A hand valve for precursor vapour shuts when this piece, on the end of its stem, is pressed on the seat. Depths are from the stem's flat end face, with the valve shut.
- Stem end, 316L: round the face stands a rim, 7 mm outside, 6.1 mm bore, 3.3 mm long. The piece must be held by it without welding.
- Seat, 316L: a 120 degree funnel narrowing to a 4 mm bore. The bore's sharp edge lies at 4.17 mm, and the bore runs on for 6 mm.
- The stem slides 1.6 mm without being keyed, so the piece may turn a little on the seat.
- Thrust: up to 1.6 kN.
- Open flow area: 7 mm² or more.
- Life: 10,000 closings, in precursor, hydrogen or vacuum.
- Number needed: 400 a year.

Soft stainless on soft stainless galls, so the tip is 17-4PH, turned, hardened and ground. It keeps its shape and the seat's edge beds to it.

A 90 degree cone is steeper than the 120 degree funnel, so it touches only the 4 mm edge: a line seal that needs little force. The cone runs from 5.2 mm down to a 2.4 mm nose. The nose stands 0.8 mm past the edge when shut, which makes the tip 4.97 mm long. Lifted 1.6 mm, the nose's corner is 1.13 mm from the edge and the opening is π x 3.2 x 1.13 = 11.4 mm².

For the hold I use a flange, 6 mm across and 2.5 mm thick, inside the stem's rim. The last 0.8 mm of the rim is rolled in over it. The thrust goes straight into the stem's face, 1,600 N on 28 mm² or 57 MPa, and the rolled edge only has to lift the tip.

CAD program (FreeCAD, mm):

```python
"""Stem tip."""

from math import radians, tan

import FreeCAD as App
import Part
from FreeCAD import Vector

SEAT_AT = 11
SEAT_D = 4
SEAT_LIP_D = 4.6
SEAT_ANGLE = 120
SEAT_EDGE_AT = SEAT_AT - (SEAT_LIP_D - SEAT_D) / 2 / tan(radians(SEAT_ANGLE / 2))
TIP_D, TIP_NOSE_D, TIP_FLANGE_D, TIP_FLANGE_T = 5.2, 2.4, 6, 2.5  # 90 degree cone
STEM_AT = 15  # the stem's end face, z = 0 of the tip; like SEAT_AT, measured from the valve body's back face
TIP_LEN = STEM_AT - SEAT_EDGE_AT + (SEAT_D - TIP_NOSE_D) / 2

tip = Part.makeCylinder(TIP_D / 2, TIP_LEN, Vector(0, 0, -TIP_LEN))
nose_edges = [e for e in tip.Edges if e.CenterOfMass.z < -TIP_LEN + 0.01]
tip = tip.makeChamfer((TIP_D - TIP_NOSE_D) / 2, nose_edges)
flange = Part.makeCylinder(TIP_FLANGE_D / 2, TIP_FLANGE_T, Vector(0, 0, -TIP_FLANGE_T))
tip = tip.fuse(flange).removeSplitter()

result = tip
Part.show(result)
```
